Close the upper end of an actuator's barrel and guide its 18 mm rod. Datum: the barrel's end face on the rod's axis, z outward.

- Barrel: 47 mm square, 36 mm bore, four M5 screws on a 32.5 square.
- Inside: a buffer ring, 35 × 26, rests on the cap at z = −2.5. A 24 mm neck on the moving piston comes up to z = 3.5.
- Rod: bush 18 × 20 × 15, and wiper 18 × 26 × 5 outside it.
- Cover plate: its underside is at z = 32, on 10 mm sleeves, 7 long, round the screws. Its 26 mm spigot, 2.3 long, holds the wiper in.
- A measuring bar is screwed to the face x = −23.5 with M4 at y = 0, z = 6 and 18.

The piston can strike with 3,250 N. Dusty room. 72 a year.

The bush must be in line with the barrel. A 35.96 mm spigot, 2.5 long, therefore centres the cap in the barrel's bore, on the same axis as the bush seat. The cap is milled from 6061 and anodised.

From inside outward the bores follow the rod's needs: 25 mm to z = 4 for the piston's neck, 20 mm from z = 9 for the bush, and 26 mm from z = 24.5 for the wiper. Between them 18.6 mm clears the rod, and leaves a shoulder that stops the bush.

The square body is 25 mm thick. Above that the corners are cut back round the screws, where the sleeves stand. The cap ends at 31.7, 0.3 short of the cover plate, so the screws clamp through the sleeves and the plate cannot rock on the cap. A blow on the buffer loads each M5 screw with about 810 N.

The M4 threads are 7.5 mm deep, and their drilled ends stop about 4 mm short of the bush.

CAD program (CadQuery, mm):

```python
"""Front cap."""

from math import radians, tan
import cadquery as cq

S_CAP = 375
S_SLEEVE = 400
S_GUIDE = 407
PLAY = 0.04  # off each spigot
LEAD_IN = 0.5
EDGE = 0.5  # chamfer at the seams between blocks
PITCH = {2: 0.4, 2.5: 0.45, 3: 0.5, 4: 0.7, 5: 0.8, 6: 1, 10: 1.5}  # ISO 261 coarse
CLEAR = {2: 2.4, 2.5: 2.9, 3: 3.4, 4: 4.5, 5: 5.5, 10: 11}  # ISO 273 medium
DRILL_POINT = 140

CORNER_R = 3
RELIEF_R = 5.5
SPIGOT_L = 2.5
BODY, BODY_BOLTS = 47, 32.5  # bolt square of ISO 15552, size 32
BARREL_BORE = 36
CAP_RECESS_D = 25
CAP_RECESS = 6.5
ROD_BUSH_OD = 20
S_ROD_BUSH = 384
ROD_CLEAR = 18.6
WIPER_OD = 26
S_WIPER = 399.5
CAP_GAP = 0.3
BAR_TAP = 7.5
BAR_UPPER_SCREWS = [(0, 381), (0, 393)]


def tapped(d, depth):
    """A blind thread at its major diameter, drilled two pitches deeper."""
    pitch = PITCH[d]
    drill_r = (d - pitch) / 2
    drill_depth = depth + 2 * pitch
    tip = drill_depth + drill_r / tan(radians(DRILL_POINT / 2))
    return (
        cq.Workplane("XY")
        .polyline([(0, 0), (0, d / 2), (depth, d / 2), (depth, drill_r), (drill_depth, drill_r), (tip, 0)])
        .close()
        .revolve(360, (0, 0, 0), (1, 0, 0))
    )


CAP_BAR_HOLES = [(-BODY / 2, y, s - S_CAP) for y, s in BAR_UPPER_SCREWS]

top = S_GUIDE - CAP_GAP
cap = (
    cq.Workplane("XY")
    .rect(BODY, BODY)
    .extrude(top - S_CAP)
    .edges("|Z")
    .fillet(CORNER_R)
    .faces("<Z")
    .chamfer(EDGE)
)

# above the sleeve the corners are cut back round the four bolts
notch_pitch = BODY_BOLTS + BODY - 2 * RELIEF_R
notches = (
    cq.Workplane("XY", origin=(0, 0, S_SLEEVE - S_CAP))
    .rarray(notch_pitch, notch_pitch, 2, 2)
    .rect(BODY, BODY)
    .extrude(top - S_SLEEVE)
    .edges("|Z")
    .fillet(RELIEF_R)
)
cap = cap.cut(notches)

spigot = (
    cq.Workplane("XY")
    .circle((BARREL_BORE - PLAY) / 2)
    .extrude(-SPIGOT_L)
    .faces("<Z")
    .chamfer(LEAD_IN)
)
cap = cap.union(spigot)

# wiper seat, rod bush seat, rod clearance and room for the piston's neck
z_top = top - S_CAP
z_wiper = S_WIPER - S_CAP
z_bush = S_ROD_BUSH - S_CAP
z_recess = CAP_RECESS - SPIGOT_L
rod_bore = (
    cq.Workplane("XZ")
    .polyline(
        [
            (0, z_top),
            (WIPER_OD / 2 + LEAD_IN, z_top),
            (WIPER_OD / 2, z_top - LEAD_IN),
            (WIPER_OD / 2, z_wiper),
            (ROD_BUSH_OD / 2 + LEAD_IN, z_wiper),
            (ROD_BUSH_OD / 2, z_wiper - LEAD_IN),
            (ROD_BUSH_OD / 2, z_bush),
            (ROD_CLEAR / 2, z_bush),
            (ROD_CLEAR / 2, z_recess),
            (CAP_RECESS_D / 2, z_recess),
            (CAP_RECESS_D / 2, -SPIGOT_L),
            (0, -SPIGOT_L),
        ]
    )
    .close()
    .revolve(360, (0, 0, 0), (0, 1, 0))
)
cap = cap.cut(rod_bore)

bolt_holes = (
    cq.Workplane("XY")
    .rarray(BODY_BOLTS, BODY_BOLTS, 2, 2)
    .circle(CLEAR[5] / 2)
    .extrude(S_SLEEVE - S_CAP)
)
cap = cap.cut(bolt_holes)

for place in CAP_BAR_HOLES:
    cap = cap.cut(tapped(4, BAR_TAP).translate(place))

result = cap
```
